At each end of a camera boat's hull, one of these carries the sloping end deck and the half-round rim from the last rib, and takes the rim's knocks against the bank, in fresh and salt water. From the top of the deck's inner edge on the centre line, the rib's face is 0.2 mm inboard, with M3 threads 10 mm to each side and 15 mm down; the deck, 1 mm thick, falls outward at 13.5 degrees and has M3 screws on the centre line 18 and 32 mm down its slope; and the rim's inner face has a radius of 98 mm about a point 4.2 mm inboard, spans 20 to 32 mm down, and takes 2.9 mm tapping screws 21 degrees to each side, 27.5 mm down. Foam fills the space more than 23 mm down, out to 80 mm from that same point, and at the bow out to 87 mm wherever it lies more than 42 mm to the side of the centre line; two stems are needed a year.

The part joins a flat rib, a tilted deck and a curved rim, so I print it in PA12: two pieces don't justify tooling, and nylon takes knocks and tapping screws.

- An arc, 82 to 98 mm in radius and 82 mm wide, backs the rim. Its 16 mm depth holds pilot holes of 2.4 mm, 9 deep, and its inner face stays 2 mm clear of the foam, but at the bow its ends only 1 mm, which is what limits its width.
- A bar 12 wide and 6 thick runs from the rib to the arc under the deck, with 3.4 mm holes for the deck's two screws. The whole top is cut to the deck's underside, so the sheet lies flat on it.
- A foot 28 wide and 4 thick bolts to the rib.

The foam is level while the deck falls, so the bar's underside is cut away at the foam's height. That thins it to about 3.7 mm where it meets the arc. Its weakest place, though, is the inner deck screw's hole: a load down on the rim has a lever of 76 mm there against 18 mm at the thin end, on a section modulus of 52 mm³ against 27 mm³, so the stress is over twice as high.

The model, in build123d:

```python
"""Stem."""

from collections import namedtuple
from build123d import *

Y = Vector(0, 1, 0)
SIDES = (1, -1)  # port, starboard; the bow is at -y
UP = (Align.CENTER, Align.CENTER, Align.MIN)
CLEAR = {2: 2.4, 2.5: 2.8, 3: 3.4, 4: 4.5}  # clearance holes: ISO 273 medium, but 0.1 less for M2.5
PITCH = {2: 0.4, 2.5: 0.45, 3: 0.5, 4: 0.7, 6: 0.75, 8: 1, 10: 0.75, 12: 1.5}  # of threads; fine ones from M6 on
PILOT = {2.2: 1.8, 2.9: 2.4}  # for tapping screws
SKIN = 1
PLATE = 2
BAR = 8
LENGTH = 620
BEAM = 200
END_Y = (LENGTH - BEAM) / 2
DECK_Z = 256
RIB_Z = 233
RIB_HOLE_Z = 241
STEM_SCREW_X = 10
RIM_Z = 224
RIM_SCREW_Z = 228.5
RIM_R = BEAM / 2 - PLATE  # inside
END_DECK_Y = END_Y + BAR / 2 + 0.2
END_DECK_FALL = 13.5
STEM_R, STEM_W, STEM_T, STEM_HALF = 82, 12, 6, 41
STEM_RIM_ANGLE, CONE_SCREWS = 21, (18, 32)
Drilled = namedtuple("Drilled", "at along d depth tap sink", defaults=(0, 0))


def aim(at, way, across=None):
    """A place whose z points that way."""
    return Location(Plane(origin=at, z_dir=way, x_dir=across))


def drill(holes):
    """Cuts holes in the piece in hand: plain, tapped (the core runs on under the thread), or with a 90 degree countersink."""
    for hole in holes:
        with Locations(aim(hole.at, hole.along)):
            Cylinder(hole.d / 2, hole.tap or hole.depth, align=UP, mode=Mode.SUBTRACT)
            if 0 < hole.tap < hole.depth:
                Cylinder((hole.d - PITCH[hole.d]) / 2, hole.depth, align=UP, mode=Mode.SUBTRACT)
            if hole.sink:
                Cone(hole.sink / 2, 0, hole.sink / 2, align=UP, mode=Mode.SUBTRACT)


def block(x0, x1, y0, y1, z0, z1, mode=Mode.ADD):
    with Locations(((x0 + x1) / 2, (y0 + y1) / 2, (z0 + z1) / 2)):
        Box(abs(x1 - x0), abs(y1 - y0), abs(z1 - z0), mode=mode)


FALL = Plane.XY.rotated((END_DECK_FALL, 0, 0))
END_CENTRE = END_DECK_Y - END_Y  # of the rim's half circle
END_DECK_SCREWS = [(0, -v) for v in CONE_SCREWS]
STEM_RIM_WAYS = [(-Y).rotate(Axis.Z, s * STEM_RIM_ANGLE) for s in SIDES]

face, low = END_DECK_Y - END_Y - BAR / 2, RIM_Z - DECK_Z
with BuildPart() as stem:
    with BuildSketch(Plane.XY.offset(low)):
        with Locations((0, END_CENTRE)):
            Circle(RIM_R)
            Circle(STEM_R, mode=Mode.SUBTRACT)
        Rectangle(2 * STEM_HALF, BEAM, align=(Align.CENTER, Align.MAX), mode=Mode.INTERSECT)
    extrude(amount=-low)
    with BuildSketch(FALL):
        Rectangle(STEM_W, STEM_R + 2, align=(Align.CENTER, Align.MAX))
    extrude(amount=-SKIN - STEM_T)
    block(-STEM_SCREW_X - 4, STEM_SCREW_X + 4, face, face - 4, RIB_HOLE_Z - 5 - DECK_Z, 0)
    block(-STEM_W, STEM_W, face, 10, low, 0, Mode.SUBTRACT)
    block(-STEM_W, STEM_W, 0, END_CENTRE - STEM_R + 2, low, RIB_Z - DECK_Z, Mode.SUBTRACT)  # room for the float
    split(bisect_by=FALL.offset(-SKIN), keep=Keep.BOTTOM)
    drill([Drilled((s * STEM_SCREW_X, face, RIB_HOLE_Z - DECK_Z), -Y, CLEAR[3], 4) for s in SIDES])
    drill([Drilled(FALL.from_local_coords(at), -FALL.z_dir, CLEAR[3], SKIN + STEM_T) for at in END_DECK_SCREWS])
    drill([Drilled(Vector(0, END_CENTRE, RIM_SCREW_Z - DECK_Z) + way * RIM_R, -way, PILOT[2.9], 9) for way in STEM_RIM_WAYS])

result = stem.part
```
